We need the front hatch over the battery cabin of a small hand-launched aeroplane, 20,000 a year, as light as it can be. Stations run aft from the nose, heights up from the belly, in mm.

- Outside it continues the pod's skin across the full width; the top is 59.5 high at station 58, 68.5 at 100, 74 at 140, 76 at 185.
- It lies on a rim 50 high at station 50, rising to 60 at 150, then level.
- Front edge: station 58 on the centre line, running aft to about 63 at the sides. Rear edge, against the rear hatch: 183 at the sides, 207.5 in the middle, where that hatch offers a ledge 60 high.
- The cabin's mouth is 51 wide and starts at station 61. The nose deck ahead of it, underside at 47, must hold the front down.
- A catch sits in the top: plate 10 × 46 from station 159, top at 75.2, body 7.6 wide from station 166.7 to 203, down to 66.4. Its 8.8 wide bolt slides below, out to station 210.
- The video aerial, 4.5 thick, stands up to 67 at station 172, 23 to the left of the centre line; the hatch must clear it.

A finger shuts it with up to 15 N.

The hatch must be light, follow a curved skin and take knocks, so it is moulded in bead foam. The mould parts on the seat, where the outer shape ends.

The front is held by a tongue 30 mm wide and 4 mm thick that reaches 7 mm under the nose deck, with 0.2 mm of play. The hatch hooks in there and swings down, so only the rear needs a catch. The slot above the tongue, 4 mm high, runs 4 mm back under the front edge, where neither half of the mould can draw it: a slide from the front shapes it. A plug 49.6 mm wide drops 4 mm below the rim into the 51 mm mouth and keeps the hatch from sliding sideways.

A solid block would be needless weight. The underside is hollowed to a 4.5 mm skin, with a rim about 4 mm wide left along the plug's sides. Foam stays round the catch, where the finger pushes.

The catch's plate gets a recess with 0.1 mm for glue all round, so it lies in the skin. Below it a channel 10 mm wide lets the 8.8 mm bolt slide. The outer edges have 1° of draft, which also frees the hatch as it lifts.

CAD program (build123d, mm):

```python
"""Front hatch. x runs to the right, y forward from the nose, z up from the belly: a station is -y."""

from bisect import bisect
from functools import cache
from math import hypot, radians, tan
from build123d import *

WALL = 1.2  # injection mouldings
DRAFT = 1
GLUE = 0.1  # bond line
POD_LENGTH, BOOM_Z = 341, 32
POD_ROWS = [  # station, half width, top, bottom, how round
    (0, 31.5, 39, 6, 0), (15, 33.5, 45.5, 4.5, 0), (30, 35, 51, 3, 0), (58, 37.5, 59.5, 1.5, 0),
    (100, 40.5, 68.5, 0, 0), (140, 41.5, 74, 0, 0), (185, 40.5, 76, 0.5, 0), (237, 36, 72, 3.5, 0),
    (278, 30.5, 64, 9, 0.1), (309, 24.5, 55, 14.5, 0.35), (328, 18, 48.5, 18.5, 0.7), (POD_LENGTH, 12, 43.5, 21, 1),
]
SEAM_AT_NOSE = 22  # belly and deck meet on a plane that rises to the boom's axis
SIDE_LEAN, CHANNEL = 3, 3.5  # of the flanks; depth of the belly between its runners
NOSE_PLAN = [(20, 2.5, 14), (36, 12)]
CABIN_FRONT = 23
POD_SHELL = 4.5  # the skin between the frames
SEAT = [(50, 50), (150, 60), (270, 60)]  # station and height of the rim that the hatches lie on
HATCH_GAP = 0.25
HATCH_FRONT = [(0, 55, 110), (46, 65.5)]
HATCH_JOINT = [(46, 183), (23.5, 183, 5), (16.5, 207.5, 4)]
OPENING = (61, 254)  # stations of the cabin's mouth
NOSE_CEILING = 47
FRONT_HATCH_BAY = [(25, 70), (45, 70), (45, 178.5), (19.5, 178.5), (13, 202), (9, 202), (9, 160), (25, 160)]
CATCH_PLATE, CATCH_Z = (159, 205, 10), 75.2  # stations and width; its top face
CATCH_WELL = (168, 192)
GUIDE_END = 203
BOLT_Z = 66.2
KEY_AT = 310.5
CUT, KEEP = Mode.SUBTRACT, Mode.INTERSECT


def sketch(points, radius=0):
    """A flat face through the points; a third number is that corner's own radius."""
    with BuildSketch() as face:
        Polygon(*[p[:2] for p in points], align=None)
        for p in points:
            if r := (p[2] if len(p) > 2 else radius):
                fillet(face.vertices().sort_by_distance((p[0], p[1], 0))[0], r)
    return face.face()


def plan(points, radius=0):
    """From above: x and station."""
    return sketch([(p[0], -p[1], *p[2:]) for p in points], radius)


def side(points, radius=0):
    """From the side: station and height."""
    return sketch([(-p[0], *p[1:]) for p in points], radius)


def both(points):
    """The right half of an outline, and its mirror image."""
    return [*points, *[(-p[0], *p[1:]) for p in reversed(points) if p[0]]]


def oblong(u0, u1, v0, v1):
    return [(u0, v0), (u1, v0), (u1, v1), (u0, v1)]


def pad(face, start, end, plane=Plane.XY, draft=0, mode=Mode.ADD):
    """Extrudes a sketch between two offsets of a plane; draft narrows it toward the end."""
    if not draft:
        return extrude(plane.offset(start) * face, abs(end - start), dir=plane.z_dir * (end - start), mode=mode)
    rim = face.outer_wire()
    far = rim.offset_2d(-abs(end - start) * tan(radians(draft)), kind=Kind.INTERSECTION)
    return loft([plane.offset(start) * face, plane.offset(end) * Face(far)], ruled=True, mode=mode)


def pocket(face, start, end, plane=Plane.XY, draft=0):
    return pad(face, start, end, plane, draft, CUT)


def prism(face, start, end, plane=Plane.XY, draft=0):
    """The same as a free solid, to shape another with."""
    return pad(face, start, end, plane, draft, Mode.PRIVATE).solid()


def grown(face, by):
    return Face(face.outer_wire().offset_2d(by, kind=Kind.INTERSECTION))


def curve(points):
    """A smooth curve inside its control polygon: it never overshoots, so it keeps its draft."""
    spans = len(points) - 3
    return Edge.make_bspline(points, [0] * 3 + list(range(spans + 1)) + [spans] * 3, 3)


def inset(points, by):
    """A control polygon moved to its left."""
    moved = []
    for k, (u, v) in enumerate(points):
        (u0, v0), (u1, v1) = points[max(k - 1, 0)], points[min(k + 1, len(points) - 1)]
        length = hypot(u1 - u0, v1 - v0)
        moved.append((u - by * (v1 - v0) / length, v + by * (u1 - u0) / length))
    return moved


def closed(*edges):
    """The edges, with straight lines across the gaps between them."""
    gaps = [(a @ 1, b @ 0) for a, b in zip(edges, edges[1:] + edges[:1])]
    return Wire([e for edge, (p, q) in zip(edges, gaps) for e in ([edge, Edge.make_line(p, q)] if (p - q).length > 1e-6 else [edge])])


def row_at(rows, at):
    """The sizes between two rows, on a smooth curve through all."""
    k = min(max(bisect([r[0] for r in rows], at) - 1, 0), len(rows) - 2)
    before, a, b, after = rows[max(k - 1, 0)], rows[k], rows[k + 1], rows[min(k + 2, len(rows) - 1)]
    h = b[0] - a[0]
    t = (at - a[0]) / h
    return [(1 + 2 * t) * (1 - t) ** 2 * a[i] + t * t * (3 - 2 * t) * b[i]
            + h * t * (1 - t) * ((1 - t) * (b[i] - before[i]) / (b[0] - before[0]) - t * (after[i] - a[i]) / (after[0] - a[0]))
            for i in range(1, len(a))]


def steps(start, end, count):
    return [start + (end - start) * k / count for k in range(count + 1)]


SEAM_SLOPE = (BOOM_Z - SEAM_AT_NOSE) / POD_LENGTH
SEAM = Plane((0, 0, SEAM_AT_NOSE), x_dir=(1, 0, 0), z_dir=(0, SEAM_SLOPE, 1))
DECK_SHAPE = [(0.92, 0.78), (0.76, 0.93), (0.62, 0.965), (0.3, 1), (0, 1)]
DECK_ROUND = [(0.74, 0.72), (0.58, 0.85), (0.42, 0.94), (0.2, 1), (0, 1)]
BELLY_SHAPE = [(0.94, 0.88), (0.86, 1), (0.76, 1), (0.68, 1), (0.62, 1), (0.55, 1), (0.3, 1), (0, 1)]
BELLY_ROUND = [(0.82, 0.62), (0.72, 0.73), (0.62, 0.82), (0.52, 0.88), (0.42, 0.93), (0.32, 0.97), (0.16, 1), (0, 1)]


def seam_z(station):
    return SEAM_AT_NOSE + SEAM_SLOPE * station


def pod_curve(station, up, depth=0):
    """Half of the pod's section, above (1) or below (-1) the seam, depth under the skin."""
    half, top, bottom, round_ = row_at(POD_ROWS, station)
    mid, lean = seam_z(station), tan(radians(SIDE_LEAN))
    high = top - mid if up > 0 else mid - bottom
    points = [(half + 2 * lean, -2), (half - 0.25 * high * lean, 0.25 * high),
              (half * (1 - 0.08 * round_) - 0.64 * high * lean, (0.64 - 0.14 * round_) * high)]
    for k, (a, b) in enumerate(zip(*((DECK_SHAPE, DECK_ROUND) if up > 0 else (BELLY_SHAPE, BELLY_ROUND)))):
        u, v = (p + (q - p) * round_ for p, q in zip(a, b))
        points.append((u * half, v * high - CHANNEL * (1 - round_) * (up < 0 and k >= 4)))
    return curve([(u, -station, mid + up * v) for u, v in inset(both(points), depth)])


@cache
def pod_skin(up):
    """The deck's or the belly's outer body, with its bevelled nose."""
    with BuildPart() as skin:
        loft([Face(closed(pod_curve(s, up))) for s in steps(0, POD_LENGTH, 22)])
        split(bisect_by=SEAM, keep=Keep.TOP if up > 0 else Keep.BOTTOM)
        nose = plan(both([(0, 1.2, 90), *NOSE_PLAN, (60, 30), (60, 400)]))
        bevel = Vector(0, -0.36, up)
        extrude(nose.moved(Location(Vector(0, 0, SEAM_AT_NOSE) - bevel * 12)), 85, dir=bevel, mode=KEEP)
    return skin.part


@cache
def pod_core(up):
    """What lies under the deck's or the belly's skin."""
    return Solid.make_loft([closed(pod_curve(s, up, POD_SHELL)) for s in steps(CABIN_FRONT, KEY_AT, 18)])


def pod_bays(up, outlines):
    """The hollows under the skin inside these outlines, and in the mirror images of those that lie on one side."""
    mirrored = [[(-x, s) for x, s in outline] for outline in outlines if min(x for x, _ in outline) > 0]
    return [prism(plan(outline, 1.5), BOOM_Z - 14 * up, BOOM_Z + 45 * up, draft=0.6) & pod_core(up) for outline in outlines + mirrored]


def above_seat(outline, draft, lift=0):
    """What lies over the hatch rim inside an outline."""
    rim = side([*[(s, z + lift) for s, z in SEAT], (SEAT[-1][0], 90), (SEAT[0][0], 90)])
    return (prism(outline, 55, 80, draft=draft) + prism(outline, 45, 55)) & prism(rim, -50, 50, Plane.YZ)


def seat_z(station):
    (s0, z0), (s1, z1) = SEAT[:2]
    return min(z0 + (z1 - z0) * (station - s0) / (s1 - s0), z1)


with BuildPart() as hatch:
    add(pod_skin(1))
    add(above_seat(grown(plan(both([*HATCH_FRONT, *HATCH_JOINT])), -HATCH_GAP / 2), DRAFT), mode=KEEP)
    front, rear, level = OPENING[0] + 1, 160, SEAT[1][0]
    plug = side([(front, seat_z(front) + 1), (front, NOSE_CEILING - 4.2), (70, NOSE_CEILING - 4.2), (78, seat_z(78) - 4),
                 (level, seat_z(level) - 4), (rear, seat_z(rear) - 4), (rear, seat_z(rear) + 1), (level, seat_z(level) + 1)])
    pad(plug, -24.8, 24.8, Plane.YZ)
    pad(plan(oblong(-15, 15, OPENING[0] - 7, front + 3), 2), NOSE_CEILING - 4.2, NOSE_CEILING - 0.2)  # tongue
    add(pod_bays(1, [oblong(-21, 21, 72, 163)]), mode=CUT)
    add(pod_bays(1, [FRONT_HATCH_BAY]), mode=CUT)
    start, end, width = CATCH_PLATE
    pocket(plan(oblong(-width / 2 - GLUE, width / 2 + GLUE, start - GLUE, end + GLUE), 1.5), CATCH_Z - WALL - GLUE, 80)
    pocket(plan(oblong(-4.6, 4.6, CATCH_WELL[0] - 1.5, GUIDE_END + 0.3)), 58, 76)
    pocket(plan(oblong(-5, 5, 174, 212)), 58, BOLT_Z + 0.4)  # the bolt's way

result = hatch.part
```
